Each foot of a toy robot rolls on two wheels, one on each side of a gearbox, and this axle joins them to the last gear. Datum: the foot's middle plane, positive toward the gearbox lid.

- Bearings: 2.12 mm bores, from −2.85 to 0.65 and from 7.25 to 11.8. The bosses round the axle end at ±11.8.
- Wheels: pressed on, inner faces at ±12; blind bores 1.96 wide and 4.2 deep.
- Gear: from 0.95 to 3.95, bore 2.35, pressed on from the negative end. It must not creep along the axle.
- The neighbouring gear's wheel passes 1.9 mm from the axle's centre line between 4.35 and 6.75.

Stall torque is 60 mN m, and all of it may go to one wheel. The gearbox is greased; the ends see indoor air. We use 400,000 a year.

The wheels' blind bores end at ±16.2, so the axle is 32.4 mm long. A 2 mm shank runs in the 2.12 bearings. All the stall torque on it gives 16 × 60 / (π × 2³) = 38 MPa, which soft steel carries easily.

The gear needs a stop. A collar 3.2 mm wide and 0.8 long lies against its face, at 3.95. The neighbouring wheel limits the collar: at a radius of 1.6 it clears by 0.3. The gear's seat is 2.4 wide for the 2.35 bore, so the gear slides loosely over the shank and is pressed only over its last 3 mm.

Turning would cut most of a 3.2 mm bar to chips. At 400,000 a year it is cheaper to upset seat and collar from 2 mm wire, so the material is cold-heading steel C10C, nickel plated against rust. Both ends are chamfered by 0.2 to enter the wheels.

The part in CadQuery (millimetres):

```python
"""Axle, standing on its negative end; the foot's middle plane is at z = 16.2."""

import cadquery as cq

SHAFT_D = 2
GEAR_SEAT, AXLE_COLLAR, HUB_CAP = 2.4, (3.2, 0.8), 0.8  # the axle gear is pressed up to a collar, and each hub down to its cap
WHEEL_W = 5
WHEEL_IN = 12
WHEEL_Z = ((9.8, 12.2), (7.2, 9.4), (3.7, 6.1), (0.3, 3.3))
BOX_WALL = 1.3
BOX_Z = BOX_WALL / 2  # from the foot's middle plane to the gearbox's own zero, from which WHEEL_Z is measured

AXLE_LONG = 2 * (WHEEL_IN + WHEEL_W - HUB_CAP)
AXLE_SEAT = tuple(AXLE_LONG / 2 + BOX_Z + z for z in WHEEL_Z[-1])

point = 0.2
pin = cq.Workplane("XY").circle(SHAFT_D / 2).extrude(AXLE_LONG).faces("<Z or >Z").edges().chamfer(point)
seat = cq.Workplane("XY", origin=(0, 0, AXLE_SEAT[0])).circle(GEAR_SEAT / 2).extrude(AXLE_SEAT[1] - AXLE_SEAT[0])
collar = cq.Workplane("XY", origin=(0, 0, AXLE_SEAT[1])).circle(AXLE_COLLAR[0] / 2).extrude(AXLE_COLLAR[1])

result = pin.union(seat).union(collar)
```
